Grippers on a palletizing robot need air and signals, and this piece presents both on the side of the wrist, where a fitter can reach them. It screws to a flat pad, 57 × 37 mm, with two M6 threads 30 mm apart on a level line; their midpoint is the datum. It must carry one round M16 panel socket, whose nut is 19 mm across flats, and two M14×1.5 bulkhead elbows for 6 mm hose, with 17 mm nuts. All stand upright, with room for fingers and a spanner between them. The gripper's own cable and hoses run down from here and need something to be tied to. Someone pulling on a hose may put 100 N on any fitting. The wrist is always level, and the hall is dusty. 400 a year.

Upright fittings call for a level shelf beside a vertical pad, which is one 90° bend in sheet. I cut the blank from 3 mm S235 by laser, bend it and powder-coat it.

The shelf is 78 mm wide, lies about 39 mm above the screws and stands 127 mm out from the pad. Its holes, 16.2 mm for the socket and twice 14.2 mm for the elbows, form a triangle. The elbows are 48 mm apart and the socket sits 45 mm from each, so a spanner goes round every nut. A 100 N pull on the outer elbow, 96 mm from the bend, gives 9.6 N·m, or about 80 MPa across the shelf. Beside the pad the plate carries this as twist, with up to about 70 MPa of shear, which S235 still bears.

From the fixing plate a tongue 20 mm wide hangs 86 mm down. Two pairs of notches in its edges, 4 mm deep, keep cable ties from slipping. It belongs to the same blank, so the tie point costs no extra piece.

CAD program (build123d, mm):

```python
"""Tool bracket.

The origin lies on the pad's face, midway between the two screws. X points up, Y runs level along the pad, and Z points out from it.
"""

import math
from collections import namedtuple
from build123d import *

CLEAR = {3: 3.4, 4: 4.5, 5: 5.5, 6: 6.6, 8: 9, 10: 11, 12: 13.5, 16: 17.5}
SHEET, BEND_R, BEND_K = 3.04, 3.5, 0.43
Strip = namedtuple("Strip", "outline holes bends thick radius", defaults=(SHEET, BEND_R))


def pair(x, y, at=(0, 0)):
    return [(at[0] + i * x / 2, at[1] + i * y / 2) for i in (1, -1)]


def rounded(points, radius):
    """A polygon with round corners, as a sketch."""
    with BuildSketch() as sketch:
        with BuildLine():
            Polyline(*points, close=True)
        make_face()
        if radius:
            fillet(sketch.vertices(), radius)
    return sketch.sketch


def slab(sketch, plane, start, end, edge=0):
    """A sketch on a plane, extruded from start to end, with its rims rounded."""
    with BuildPart() as part:
        with BuildSketch(plane.offset(start)):
            add(sketch)
        extrude(amount=end - start, dir=plane.z_dir)
        if edge:
            rims = part.edges().group_by(Axis(plane.origin, plane.z_dir))
            fillet(rims[0] + rims[-1], edge)
    return part.part


def comb(x0, x1, width, step=18):
    """One edge of a tongue with notches for cable ties."""
    way, points = math.copysign(1, x1 - x0), [(x0, width / 2)]
    for k in range(1, int(abs(x1 - x0) / step + 0.5)):
        x = x0 + way * k * step
        points += [(x - way * 2.5, width / 2), (x - way * 2.5, width / 2 - 4), (x + way * 2.5, width / 2 - 4), (x + way * 2.5, width / 2)]
    return points + [(x1, width / 2)]


def holes(d, points):
    return [(d, p) for p in points]


TOOL_TONGUE = comb(-26, -112, 20, 34)
TOOL_FITTINGS, TOOL_SOCKET = [(84, -66), (132, -66)], (108, -28)
TOOL_BRACKET = Strip([(-26, 32), (20, 32), (20, -8), (160, -8), (160, -86), *[(x, -76 - y) for x, y in TOOL_TONGUE], *[(x, y - 76) for x, y in TOOL_TONGUE[::-1]]],
                     holes(CLEAR[6], pair(0, 30)) + holes(16.2, [TOOL_SOCKET]) + holes(14.2, TOOL_FITTINGS), [(36, 90)])


def allowance(strip, angle):
    return math.radians(abs(angle)) * (strip.radius + BEND_K * strip.thick)


def bend_axis(strip, x, angle):
    return Axis((x - allowance(strip, angle) / 2, 0, strip.thick + strip.radius if angle > 0 else -strip.radius), (0, -1 if angle > 0 else 1, 0))


def flanges(strip):
    """Where each flat part of the blank comes to lie."""
    places = [Location()]
    for x, angle in strip.bends:
        pivot = bend_axis(strip, x, angle).position
        places.append(places[-1] * Location(pivot) * Location((0, 0, 0), (0, -angle, 0)) * Location(-pivot - Vector(allowance(strip, angle), 0, 0)))
    return places


def blank(strip):
    with BuildSketch() as sketch:
        add(rounded(strip.outline, 0))
        for d, at in strip.holes:
            with Locations(at):
                Circle(d / 2, mode=Mode.SUBTRACT)
    return sketch.sketch


strip = TOOL_BRACKET

flat = slab(blank(strip), Plane.XY, 0, strip.thick)
limits = [-400, *(x + k * allowance(strip, angle) / 2 for x, angle in strip.bends for k in (-1, 1)), 400]
with BuildPart() as part:
    for k, place in enumerate(flanges(strip)):
        start, end = limits[2 * k : 2 * k + 2]
        leg = (flat & Solid.make_box(end - start, 400, 10, Plane((start, -200, -2)))).solids()[0]
        add(leg.moved(place))
        if k < len(strip.bends):
            add(Solid.revolve(leg.faces().sort_by(Axis.X)[-1], abs(strip.bends[k][1]), bend_axis(strip, *strip.bends[k])).moved(place))

result = part.part
```
